Design the body of a robot's hand, 300 a year. From the worm's middle, x points to the fingertips. On the x axis lie two worm bearings, 22 × 6 mm, with outer faces at x ±21, a motor mount threaded M24 × 1 from x −24 to −30, a 22 mm motor behind it, and the 28 mm forearm tube, ending at x −59. Two finger pins stand along z at y ±18.75 in 12 mm bushes, with gear sectors 27 across; a 2.5 mm cover carries their lower ends. Below, at x −36, sits a 38 mm round board, wired through the tube, with two M2 screws 32 apart, under a cap of 41 mm. A camera case on top takes M3 screws at x −28, y ±17. It is wired to the board through the body, and its room is open below, from x −58 to −32 and over y ±18, with corners of 6 mm radius. Worm thrust and the load of a blocked finger's pin are 2.1 kN each. The hand wades in water.

Worm, motor and tube share one axis, so a single stepped bore from the tail takes them all: 28.1 mm for the bonded tube, then 26.5, 24.5, the M24 thread and the 22 mm seats. Both seats are cut in one setting and stay in line. The bore ends blind, with 2.4 mm of metal at the front, so no plug can leak there.

I mill the body from a 6061 block, 94 mm long and 57 wide. The gear room, 28 × 53 × 26 mm, opens toward the cover, and the sectors go in that way. The upper finger's end teeth swing out to x ±13.5, so in a room of 27 mm they would have no play, and scrape when the fingers are shut or wide open. 28 mm along x gives them just under 0.5 mm at each end and leaves 1.7 mm of wall in front. The middle of the rear wall, which no tooth comes near, stays at x −13.5: further back, the board's boss would overhang the room by 0.5 mm and keep the cutter out. A 2.5 mm roof holds the upper bushes. A blocked finger presses it with 2130 / 2 / (12 × 2.5) = 36 MPa.

A round boss seats board and cap. Its floor is only 0.55 mm thick over the 24.5 mm bore, where it carries nothing. Further back the 26.5 mm bore just breaks through it, and there a slot of 5.2 × 11.2 mm lets the leads through to the board.

On top, the body shuts the camera case. With the corner of each flank at x −56 drawn in to y ±16.5, as at the tail, the case's room would reach 0.4 mm past the flanks near x −54, and a gap some 4 mm long on each side would let water in to the board. So these corners stand at y ±19, which gives the case a land of 1.7 mm there to seal on.

The model, in CadQuery:

```python
"""Gripper housing."""

import math
import cadquery as cq

GRIP_MODULE = 1.25
GRIP_WORM_D = 15
FINGER_TEETH = 18
FINGER_Y = (GRIP_MODULE * FINGER_TEETH + GRIP_WORM_D) / 2
WORM_SEAT = 21
MOTOR_FACE = 30
BARREL_D = 46
NODE_D = 38
NODE_HOLES = 32
TUBE_D = 28
TUBE_MOUTH = 26
GRIP_BOSS_X = -36
GRIP_BOSS_Z = -17.4
GRIP_HALF = 15.5
GRIP_WIRE_X = -52.5
GRIP_COVER_SCREWS = [(19, -11.5), (19, 11.5), (-18.5, -21), (-18.5, 21)]
GRIP_CAMERA_SCREWS = [(-28, -17), (-28, 17)]
SNUG = 0.01
PITCH = {2: 0.4, 3: 0.5}


def level(z):
    return cq.Workplane("XY", origin=(0, 0, z))


def rounded(workplane, *corners):
    """An outline through corners (x, y) or (x, y, radius)."""
    for k, corner in enumerate(corners):
        p, r = cq.Vector(*corner[:2]), corner[2] if len(corner) > 2 else 0
        a, b = ((cq.Vector(*corners[i % len(corners)][:2]) - p).normalized() for i in (k - 1, k + 1))
        half = a.getAngle(b) / 2
        start = (p + a * (r / math.tan(half))).toTuple()[:2]
        workplane = workplane.lineTo(*start) if k else workplane.moveTo(*start)
        if r:
            middle = p + (a + b).normalized() * (r / math.sin(half) - r)
            end = p + b * (r / math.tan(half))
            workplane = workplane.threePointArc(middle.toTuple()[:2], end.toTuple()[:2])
    return workplane.close()


def both_sides(half):
    """Corners of an outline that is symmetric about its first axis."""
    return [*half, *[(c[0], -c[1], *c[2:]) for c in half[::-1] if c[1]]]


def tapped(points, z, m, depth):
    """Threaded holes and their tap drills, from z upward or, if depth is negative, downward."""
    pitch = PITCH[m]
    return (
        level(z)
        .pushPoints(points)
        .circle(m / 2)
        .extrude(depth)
        .pushPoints(points)
        .circle((m - pitch) / 2)
        .extrude(depth + math.copysign(2 * pitch, depth))
    )


pivots = [(0, side * FINGER_Y) for side in (-1, 1)]

plan = both_sides([(24, 15, 4), (15.5, 16.5, 5.2), (15.5, 28.5, 7.5), (-22, 28.5, 8), (GRIP_BOSS_X - 2, 23.2, 20), (-56, 19, 6), (-70, 16.5, 2)])
housing = rounded(level(-GRIP_HALF), *plan).extrude(2 * GRIP_HALF)
housing = housing.cut(
    cq.Workplane("XY")
    .box(54, 70, GRIP_HALF - 13, centered=(False, True, False))
    .translate((-24, 0, -GRIP_HALF))
)
housing = housing.union(
    level(GRIP_BOSS_Z).center(GRIP_BOSS_X, 0).circle((BARREL_D - 1) / 2).extrude(-13 - GRIP_BOSS_Z)
)

# clears the sectors' end teeth, but doesn't reach under the boss
sectors = both_sides([(14, 26.5, 8), (-14, 26.5, 8), (-14, 13, 8), (-13.5, 9)])
housing = housing.cut(rounded(level(-13), *sectors).extrude(26))

# The seat of a round cap and, under it, two lands with the threads of a node board.
seat = cq.Plane(origin=(GRIP_BOSS_X, 0, GRIP_BOSS_Z), xDir=(0, 1, 0), normal=(0, 0, -1))
land = 5.2
lands = (
    cq.Workplane(seat)
    .pushPoints([(side * (NODE_HOLES / 2 + NODE_D) / 2, 0) for side in (-1, 1)])
    .slot2D(NODE_D - NODE_HOLES / 2 + land, land)
    .extrude(-4.6)
)
room = (
    cq.Workplane(seat)
    .circle((NODE_D + 2) / 2)
    .extrude(-4.6)
    .cut(lands)
    .edges("|Z")
    .edges(">Y or <Y")
    .fillet(2.2)
)
housing = (
    housing.cut(room)
    .cut(cq.Workplane(seat).circle((NODE_D + 3) / 2).extrude(-2.5))
    .cut(tapped([(GRIP_BOSS_X, side * NODE_HOLES / 2) for side in (-1, 1)], GRIP_BOSS_Z + 2.5, 2, 4.8))
)

# The seats of a worm's two bearings and the thread of its motor mount
worm_bore = (
    cq.Workplane("XY")
    .moveTo(-70, 0)
    .vLineTo((TUBE_D + 0.1) / 2)
    .hLineTo(-70 + 11)
    .vLineTo((TUBE_MOUTH + 0.5) / 2)
    .hLineTo(-70 + 20)
    .vLineTo(24.5 / 2)
    .hLineTo(-MOTOR_FACE - 4)
    .vLineTo(24 / 2)
    .hLineTo(-WORM_SEAT - 2)
    .vLineTo(23 / 2)
    .hLineTo(-WORM_SEAT)
    .vLineTo((22 - SNUG) / 2)
    .hLineTo(WORM_SEAT)
    .vLineTo(18 / 2)
    .hLineTo(WORM_SEAT + 0.6)
    .vLineTo(0)
    .close()
    .revolve(360, (0, 0, 0), (1, 0, 0))
) if MOTOR_FACE < 0 else (
    cq.Workplane("XY")
    .moveTo(-70, 0)
    .vLineTo((TUBE_D + 0.1) / 2)
    .hLineTo(-70 + 11)
    .vLineTo((TUBE_MOUTH + 0.5) / 2)
    .hLineTo(-70 + 20)
    .vLineTo(24.5 / 2)
    .hLineTo(-MOTOR_FACE - 4)
    .vLineTo(24 / 2)
    .hLineTo(-WORM_SEAT - 2)
    .vLineTo(23 / 2)
    .hLineTo(-WORM_SEAT)
    .vLineTo((22 - SNUG) / 2)
    .hLineTo(WORM_SEAT)
    .vLineTo(18 / 2)
    .hLineTo(WORM_SEAT + 0.6)
    .vLineTo(0)
    .close()
    .revolve(360, (0, 0, 0), (1, 0, 0))
)
housing = housing.cut(worm_bore)

housing = housing.cut(level(GRIP_HALF).pushPoints(pivots).circle(12 / 2).extrude(-2.5))

# cable ways
housing = housing.cut(level(-13).center(GRIP_WIRE_X, 0).slot2D(6 + 5.2, 5.2, 90).extrude(2.5))
housing = housing.cut(level(GRIP_HALF).center(GRIP_WIRE_X, 0).circle(5 / 2).extrude(-5))

housing = housing.cut(tapped(GRIP_COVER_SCREWS, -13, 2, 4))
housing = housing.cut(tapped(GRIP_CAMERA_SCREWS, GRIP_HALF, 3, -6.5))

result = housing
```
